A small oil cup feeds the room between two shaft seals by gravity. The cup stands outside a cast bracket and the seals lie deep inside it; this piece joins the two and carries the cup.

Heights are from the shaft's axis, straight up.

- Seal housing: an M12 × 1 port, 12 deep, in a flat face of 18 diameter at height 70. A copper washer 12 × 16 × 1.5 lies on it.
- Cup: plastic, with a flat foot at height 118 and an M12 × 1 thread 26 deep.
- Bracket: its wall lies between heights 115 and 125, with a 40 hole on the same axis. Below height 99 its flange comes within 9 of that axis.
- The piece is fitted after the bracket, with a socket from above.
- The cup holds 50 ml. Mineral oil, indoor air, up to 100 °C. 300 a year.

This is a drilled bar with a thread at each end. Free-cutting brass in hexagon bar of 17 gives the spanner flats for nothing and needs only turning. Nickel plating keeps it bright.

Between its shoulders it is 46.5 long: 118 less 70, less the 1.5 washer. The lower shoulder is 16 across, like the washer, and fits the 18 face. The lower stud is 12 long and goes 10.5 into the port, so the shoulder seats before the thread bottoms. The upper stud is 26, the full depth of the cup's thread, since plastic wants a long engagement.

The flats are kept only over the top 10 mm, at heights 108 to 118, where a long 17 socket, slipped over the 26 stud, reaches them through the bracket's hole. Below them the bar is turned down to 16, which clears the bracket's flange by 1; the hexagon's corners, 9.8 from the axis, would strike it. A 6 mm bore lets the oil run down.

The model, in CadQuery:

```python
"""Oil stem. The cup's plastic foot seals on its upper shoulder. z = 0 is its lower shoulder, 71.5 above the shaft's axis."""

from math import cos, pi
import cadquery as cq

CHAMFER = 1
LEAD_IN = 2
PORT_R = 70
CUP_H = 118
PIPE_THREAD = 12
CUP_THREAD = 26
PIPE_D = 16
PIPE_BORE = 6
PIPE_SCREW = 12
PIPE_WASHER_T = 1.5
PIPE_FLATS, FLATS_L, PIPE_RELIEF = 17, 10, 0.7

STEM_L, PIPE_CORNER = CUP_H - PORT_R - PIPE_WASHER_T, round(PIPE_FLATS / cos(pi / 6)) / 2


def pipe_end(z, outward, length=PIPE_THREAD):
    """(radius, z) of an M12 x 1 stud end, from its shoulder to its bore."""
    r, root = PIPE_SCREW / 2, PIPE_SCREW / 2 - PIPE_RELIEF
    steps = [(PIPE_D / 2, 0), (root, 0), (root, LEAD_IN), (r, LEAD_IN), (r, length - PIPE_RELIEF), (root, length), (PIPE_BORE / 2, length)]
    return [(u, z + outward * v) for u, v in steps]


shoulder = STEM_L
end = pipe_end(STEM_L, 1, CUP_THREAD)

head = [(PIPE_D / 2, shoulder - FLATS_L - LEAD_IN), (PIPE_CORNER, shoulder - FLATS_L), (PIPE_CORNER, shoulder - CHAMFER)]
hexagon = (
    cq.Workplane("XY", origin=(0, 0, -PIPE_THREAD))
    .polygon(6, PIPE_FLATS / cos(pi / 6))
    .extrude(end[-1][1] + PIPE_THREAD)
)

result = (
    cq.Workplane("XZ")
    .polyline([*reversed(pipe_end(0, -1)), *head, *end])
    .close()
    .revolve(360, (0, 0, 0), (0, 1, 0))
    .intersect(hexagon)
)
```
